This is the gearbox half of a crawler's front propeller shaft. Its joint's centre is the datum; the axle's joint lies 64.4 mm away and can come 4.75 mm closer. The gearbox's cup has a 7.6 mm bore that reaches 1.5 mm past the centre and flares to 8.6 at 2 mm. Across it runs a 1.5 mm pin, through a barrel 3.4 mm thick and 6.4 long that has to swivel in our part. The shaft must bend by 42 degrees. The other half is a spigot: measured from the axle's joint, a hexagon 4.9 mm across flats up to 26 mm, then a round tail, 4.88 across, up to 42 mm. The halves must slide freely and pull apart for service. Torque peaks at 0.77 N m, in mud and water. Yearly need: 4,000.

The joint end is a 7.4 mm ball, cross-bored 3.5 mm for the barrel and slotted for the pin. The slot's floor slopes away at 42 degrees on both sides, so the pin can tilt that far. The neck behind the ball is 3.4 mm thick. At full bend the cup's lip passes 1.8 mm from the shaft's axis, so little more would fit. At 0.77 N m the neck carries 16 x 770 / (π x 3.4³) = 100 MPa of shear, which is easy for 42CrMo4 hardened to 44 HRC.

The tube is 8 mm thick and ends 47.4 mm from the ball. A hexagon of 5.02 mm is broached 14 mm deep. It holds 9 mm of the spigot at rest and 13.75 with the shaft closed. Behind it a 5 mm bore steadies the round tail and ends 1.5 mm beyond its deepest place. About 1.1 mm of wall remains over the hexagon's corners. The piece is turned from bar and blackened; grease keeps out the wet.

CAD program (FreeCAD, mm):

```python
"""Front propeller sleeve."""

import FreeCAD as App
import Part
from FreeCAD import Vector
from math import cos, radians, sin, sqrt, tan

WHEELBASE = 360
TYRE_R = 66
BEARING_W = 4
SHAFT_D = 5
END_PLAY = 0.25  # of a shaft between its bearings
PORTAL_MODULE = 0.9
PORTAL_TEETH = (9, 23)
DROP = PORTAL_MODULE * sum(PORTAL_TEETH) / 2
AXLE_Z = TYRE_R + DROP
JOINT_BALL, JOINT_NECK, JOINT_BARREL, JOINT_PIN, JOINT_BEND = 7.4, 3.4, 3.5, 1.5, 42
CUP_CENTRE = 13.5
PROP_SLIDE, PROP_TUBE_D, PROP_SPIGOT, PROP_MOUTH = 4.75, 8, 42, 17  # the last two from the axle's joint
PROP_HEX = 5
PROP_SOCKET = 14
PINION_BEARING_X = (18.8, 25)
PINION_CUP_X = PINION_BEARING_X[1] + BEARING_W + END_PLAY
MOTOR_Z = 134
FIRST_MODULE, FIRST_TEETH = 0.6, (18, 45)
BOX_MODULE = 0.8
LOW_TEETH = (11, 34)
LAY_Z = MOTOR_Z - FIRST_MODULE * sum(FIRST_TEETH) / 2
OUT_Z = LAY_Z - BOX_MODULE * sum(LOW_TEETH) / 2
PLATE_X = (-61, -54)
CASE_END = -8
OUT_CUP_X = {-1: PLATE_X[0] - 0.6, 1: CASE_END + 0.6}


def hexagon(af, z):
    return [Vector(af / sqrt(3) * cos(radians(60 * k)), af / sqrt(3) * sin(radians(60 * k)), z) for k in range(6)]


def prism(points, along):
    return Part.Face(Part.makePolygon(points + points[:1])).extrude(along)


def spin(edges):
    """Revolves a closed half section in the XZ plane about z."""
    return Part.Face(Part.Wire(edges)).revolve(Vector(0, 0, 0), Vector(0, 0, 1), 360)


BALL_TIP, BALL_NECK = 3.2, sqrt(JOINT_BALL**2 - JOINT_NECK**2) / 2
SLOT_FLOOR = [(y, -1.1 - abs(y) * tan(radians(JOINT_BEND))) for y in (6, 0, -6)]  # a ridge, along which the pin lies at full bend
BALL_SHANK = [(JOINT_NECK / 2, -BALL_NECK), (JOINT_NECK / 2, -6)]


def ball_head(shank):
    """A shaft that ends in a ball at the origin, bored for the barrel and slotted for the pin. The shank runs from the neck toward -z."""
    r = JOINT_BALL / 2
    tip = (sqrt(r**2 - BALL_TIP**2), BALL_TIP)
    points = [Vector(x, 0, z) for x, z in [*BALL_SHANK, *shank, (0, shank[-1][1]), (0, BALL_TIP), tip]]
    ball = Part.Arc(points[-1], Vector(r, 0, 0), points[0]).toShape()
    head = spin([ball] + Part.makePolygon(points).Edges)

    bore = Part.makeCylinder(JOINT_BARREL / 2, 2 * (r + 1), Vector(-r - 1, 0, 0), Vector(1, 0, 0))
    slot_w = JOINT_PIN + 0.2
    slot = prism([Vector(-slot_w / 2, y, z) for y, z in [*SLOT_FLOOR, (-6, r), (6, r)]], Vector(slot_w, 0, 0))
    return head.cut(bore).cut(slot)


def prop_ends(end):
    """The centres of a propeller shaft's two joints: at the gearbox and at the axle."""
    return Vector(OUT_CUP_X[end] + end * CUP_CENTRE, 0, OUT_Z), Vector(end * (WHEELBASE / 2 - PINION_CUP_X - CUP_CENTRE), 0, AXLE_Z)


def prop_sleeve(end):
    """The mouth of a propeller shaft's sleeve and the floor of its bore, from its ball."""
    gearbox, axle = prop_ends(end)
    length = (axle - gearbox).Length
    return round(length - PROP_MOUTH, 1), round(length - PROP_SPIGOT - PROP_SLIDE - 1.5, 1)


def sleeve_shank(end):
    length = prop_sleeve(end)[0]
    return [(PROP_TUBE_D / 2, -11), (PROP_TUBE_D / 2, 0.5 - length), (PROP_TUBE_D / 2 - 0.5, -length)]


def propeller_sleeve(end):
    length, floor = prop_sleeve(end)
    profile = [(0, -length), (SHAFT_D / 2 + 0.6, -length), (SHAFT_D / 2, 0.6 - length), (SHAFT_D / 2, -floor), (0, 1.5 - floor)]
    points = [Vector(x, 0, z) for x, z in profile]
    bore = spin(Part.makePolygon(points + points[:1]).Edges)
    socket = prism(hexagon(PROP_HEX + 0.02, -length), Vector(0, 0, PROP_SOCKET))
    return ball_head(sleeve_shank(end)).cut(bore).cut(socket)


result = propeller_sleeve(-1)
Part.show(result)
```
